- Clamps one edge of a spring-wire tyre against the wheel disc, from inside the wheel.
- Datum: wheel axis and the disc's inner face.
- The disc is flat out to radius 79.5, then steps back by 4.23 mm. Wire loops, 4.5 mm high in two layers, lie in that step between radius 80 and 89.
- Six M5 screws at radius 66, every 60°, come through the disc into 10 mm spacer bars behind this part.
- A fixed motor sleeve, 106 mm across, reaches through the middle of the wheel.
- The tyre carries up to 515 N, and the two edges together pass 82 Nm.
- Sand gets everywhere.
- 16 a year.

The ring must press on loops that lie outside the screws, so it has to be stiff rather than shapely: a flat plate of 4.76 mm 6061. The loops stand 0.3 mm higher than their step, so tightening the screws nips them before the ring lands on the disc.

The torque asks for 82 Nm / 0.084 m = 980 N round the loops, 490 N at each edge. Six M5 at about 7 kN press with 42 kN, part of which goes into the disc.

The outside is 178 mm, enough to cover the loops. The bore is 144 mm, and only at the screws do six lugs, 16 mm wide, reach in to radius 58. A full ring to that radius would weigh nearly 60 g more. The lugs clear the motor sleeve by 5 mm. Holes are 5.5 mm. It is laser-cut, with no machining, and left bare.

The model, in CadQuery:

```python
"""Bead ring. Clamps the tyre's edge from inside.
z runs along the wheel axis from the middle of the wheel; the disc's inner face is at z = 44, and the ring lies under it."""

import cadquery as cq

CLEARANCE = {3: 3.4, 4: 4.5, 5: 5.5, 6: 6.6}
PLATE = 4.76
RIM_R = 93
WEB_Z = 44
SPOKE_R = 66

result = (
    cq.Workplane("XY", origin=(0, 0, WEB_Z - PLATE))
    .circle(RIM_R - 4)
    .circle(SPOKE_R + 6)
    .extrude(PLATE)
    .polarArray(SPOKE_R + 5, 30, 360, 6)
    .slot2D(26, 16)
    .extrude(PLATE)
    .faces(">Z")
    .workplane(origin=(0, 0, WEB_Z))
    .polarArray(SPOKE_R, 30, 360, 6)
    .hole(CLEARANCE[5])
)
```
